These wheels drive a carton lift's chains. Several sit on a common shaft, and their chains must run exactly in step or the platforms tilt.

- Chain: ISO 606 16A, pitch 25.4 mm, rollers 15.88, 15.75 between the plates, plates 24 mm high. The wheel has 21 teeth.
- Shaft: 50 mm, with keys 14 × 9 × 50 mm sunk 5.5 mm deep, all in one line.
- Torque: up to 250 N m on one wheel in a jam; 57 rpm, two shifts a day.
- Spacer tubes or washers, 55 to 56 mm outside, locate the wheel from both ends.
- Room along the shaft: 87 mm outward from the chain's middle, where the next wheel begins.
- It must not creep along its key.
- 180 a year.

Keeping step comes first: the keyway lies exactly under a tooth gap. Any wheel on the shaft then has its teeth in line with the others.

The key decides the length. 250 N m at 25 mm radius is 10 kN. On the 14.5 mm tooth disc alone the key would press with 10,000 ÷ (3.5 × 14.5) = 197 MPa. A hub 90 mm across, reaching 55 mm out from the chain's middle, takes the whole key, and over its 36 mm of straight flank the pressure is 79 MPa. The hub stays 28 mm inside the chain's plates.

A tapped M8 hole, 16 mm deep over the keyway, takes a set screw that presses on the key and stops creep. The blank is 180 mm across, and the teeth are tapered at the sides to lead the chain on. Their flanks would meet at 181.2 mm, so a 182 mm blank would leave the tips knife-edged, and they would chip once hardened. At 180 mm each tip is about 0.9 mm wide.

C45 is turned, then the teeth and keyway are cut, and the teeth hardened against roller wear.

CAD program (build123d, mm):

```python
"""Keyed sprocket. The keyway lies under a tooth gap, so that all chains on a shaft run in step."""

import math
from collections import namedtuple
from build123d import *

X = Vector(1, 0, 0)
ON_BASE = (Align.CENTER, Align.CENTER, Align.MIN)
Chain = namedtuple("Chain", "pitch roller between plate height pin teeth")
Key = namedtuple("Key", "d w h deep top")  # d: of its shaft; deep: in the shaft; top: of the hub's keyway, from the axis
Bore = namedtuple("Bore", "at along d depth tap sink", defaults=(0, 0))  # tap: the thread's pitch
CLEAR = {4: 4.5, 5: 5.5, 6: 6.6, 8: 9, 10: 11, 12: 13.5, 14: 15.5, 16: 18}
COARSE = {4: 0.7, 5: 0.8, 6: 1, 8: 1.25, 10: 1.5, 12: 1.75, 16: 2}
GLAND_M, SENSOR_M = 16, 18
FINE = {GLAND_M: 1.5, SENSOR_M: 1}
SINK = 2.24  # ISO 10642 head, in thread diameters
LIFT = Chain(25.4, 15.88, 15.75, 3.2, 24, 7.92, 21)  # ISO 606 16A-1


def pitch_radius(chain):
    return chain.pitch / 2 / math.sin(math.pi / chain.teeth)


SPROCKET_OD, TOOTH_T, TOOTH_TAPER, TOOTH_DOWN = 180, 14.5, 2, 10  # the flanks would meet at 181.2
HUB_END = 55
SET_SCREW_AT = 30
HUB_D, HUB_BORE = 90, 50
KEY = Key(HUB_BORE, 14, 9, 5.5, 28.8)


def bore(at, along, m, depth, kind="clear"):
    """A hole for an M<m> screw: "clear", "sunk", "tapped" or "fine"; "plain" has the diameter m itself."""
    d = CLEAR[m] if kind in ("clear", "sunk") else m
    return Bore(Vector(at), along, d, depth, {"tapped": COARSE.get(m), "fine": FINE.get(m)}.get(kind, 0), SINK * m if kind == "sunk" else 0)


def drill(holes):
    for hole in holes:
        with Locations(Plane(hole.at, z_dir=hole.along)):
            Cylinder(hole.d / 2, hole.depth, align=ON_BASE, mode=Mode.SUBTRACT)
            if hole.sink:
                Cone(hole.sink / 2, hole.d / 2, (hole.sink - hole.d) / 2, align=ON_BASE, mode=Mode.SUBTRACT)


def half_section(points):
    """(radius, z) corners, for a revolve about z."""
    with BuildSketch(Plane.XZ) as section:
        Polygon(*points, align=None)
    return section.sketch


def tooth_gap(chain, outside):
    """ISO 606 gap on the +x axis: seat and flank radii, where they meet, and where the flank passes the tips."""
    seat, flank = 0.515 * chain.roller, 0.12 * chain.roller * (chain.teeth + 2)
    way = Vector(-1, 0).rotate(Axis.Z, -(62 - 45 / chain.teeth))
    roller = Vector(pitch_radius(chain), 0)
    centre, r = roller + way * (seat + flank), outside / 2 + 0.5
    turn = math.acos((centre.length**2 + r**2 - flank**2) / (2 * centre.length * r))
    return seat, flank, roller + way * seat, centre.normalized().rotate(Axis.Z, -math.degrees(turn)) * r


def tooth_gaps(chain, outside):
    seat, flank, end, tip = tooth_gap(chain, outside)
    with BuildSketch() as gap:
        with BuildLine():
            RadiusArc(tip, end, flank)
            RadiusArc(end, (end.X, -end.Y), -seat)
            RadiusArc((end.X, -end.Y), (tip.X, -tip.Y), flank)
            Polyline((tip.X, -tip.Y), (tip.X + 3, -tip.Y), (tip.X + 3, tip.Y), tip)
        make_face()
    with BuildSketch() as gaps:
        with PolarLocations(0, chain.teeth):
            add(gap.sketch)
    return gaps.sketch


def sprocket_outline(hub):
    tip, root, t = SPROCKET_OD / 2, SPROCKET_OD / 2 - TOOTH_DOWN, TOOTH_T / 2
    return [(root, -t), (tip, TOOTH_TAPER - t), (tip, t - TOOTH_TAPER), (root, t), (hub / 2 + 2, t), (hub / 2, t + 2),
            (hub / 2, HUB_END - 1), (hub / 2 - 1, HUB_END)]


SET_SCREW_HOLE = bore((HUB_D / 2, 0, SET_SCREW_AT), -X, 8, HUB_D / 2 - KEY.top, "tapped")


def bored_sprocket(d):
    r, face = d / 2, -TOOTH_T / 2
    with BuildPart() as sprocket:
        revolve(half_section(sprocket_outline(HUB_D) + [(r + 1, HUB_END), (r, HUB_END - 1), (r, face + 1), (r + 1, face)]), Axis.Z)
        extrude(tooth_gaps(LIFT, SPROCKET_OD), TOOTH_T, both=True, mode=Mode.SUBTRACT)
    return sprocket.part


with BuildPart() as sprocket:
    add(bored_sprocket(HUB_BORE))
    Box(KEY.top, KEY.w, 3 * HUB_END, align=(Align.MIN, Align.CENTER, Align.CENTER), mode=Mode.SUBTRACT)
    drill([SET_SCREW_HOLE])

result = sprocket.part
```
